Two cross beams carry the chains of a pallet conveyor. A member along each side of the vehicle joins them. Lengths are from the front beam's rear face, heights from the floor.

- The rear beam's face is at 2,050; both joints are welded.
- Mounting feet lie under both ends, with their tops at 266. The deck's sheet lies at 386.
- Sideways there is room from 620 to 777 from the vehicle's centre line, except at the feet: their M8 screws stand at 665 and are tightened from above. A cover closes the outside at 777.
- The cover's M5 screws are at 55, 540, 1,025, 1,510 and 1,995, 365 high.
- A reflector stands on top, 757 from the centre line, with M4 screws at 1,950 and 2,010.
- A fitter of 100 kg may stand at mid-length.
- The same piece should serve left and right.
- Two per vehicle, 40 a year.

Standard hollow section, sawn square, fits straight between the beams and needs only drilling and tapping. I take S235, 120 × 40 mm with a 4 mm wall, 2,050 mm long. Its height fills the space between feet and deck, and its flat outer face backs the cover over the full height.

With the fitter at mid-length, the moment is 981 N × 2.05 m / 4 = 503 N m. On 31.1 cm³, with the corners rounded, that is 16 MPa, so the section is chosen for its faces and not for strength.

The 4 mm wall holds five turns of M5, enough for a cover. The five cover threads are made in both side walls, so either side may look outward and one drawing serves both sides of the vehicle. The reflector's two M4 threads lie on the centre line of the top wall, where they suit either side too.

The part in CadQuery (millimetres):

```python
"""Deck side.

y runs back from the vehicle's nose, so the front beam's rear face lies at y = 1110; x = 0 is the tube's own middle, and z = 0 the floor.
"""

import cadquery as cq

REAR_Y = 2135
STRAND_YS = (1060, 3210)
BEAM_HALF = 50
BEAM_Z = 266
BEAM_TOP = 386
DECK_START = STRAND_YS[0] + BEAM_HALF
DECK_END = STRAND_YS[1] - BEAM_HALF
TUBE = 40
DECK_WALL = 4
SIDE_COVER_PITCH, SIDE_COVER_Z = 485, 365
SIDE_COVER_YS = [REAR_Y + k * SIDE_COVER_PITCH for k in range(-2, 3)]
REFLECTOR_Y = 3090
REFLECTOR_HOLES = (-30, 30)


def rounded_bar(w, h, r):
    """A bar along the deck, from its rear end toward the nose."""
    return (
        cq.Workplane("XZ", origin=(0, DECK_END, (BEAM_Z + BEAM_TOP) / 2))
        .rect(w, h)
        .extrude(DECK_END - DECK_START)
        .edges("|Y")
        .fillet(r)
    )


def box_tube(w, h, wall):
    return rounded_bar(w, h, 2 * wall).cut(rounded_bar(w - 2 * wall, h - 2 * wall, wall))


reflector_holes = (
    cq.Workplane("XY", origin=(0, REFLECTOR_Y, BEAM_TOP + 4))
    .pushPoints([(0, y) for y in REFLECTOR_HOLES])
    .circle(4 / 2)
    .extrude(-9)
)

side_cover_holes = (
    cq.Workplane("YZ")
    .pushPoints([(y, SIDE_COVER_Z) for y in SIDE_COVER_YS])
    .circle(5 / 2)
    .extrude(TUBE / 2, both=True)  # either may look outward
)

tube = box_tube(TUBE, BEAM_TOP - BEAM_Z, DECK_WALL).cut(reflector_holes).cut(side_cover_holes)

result = tube
```
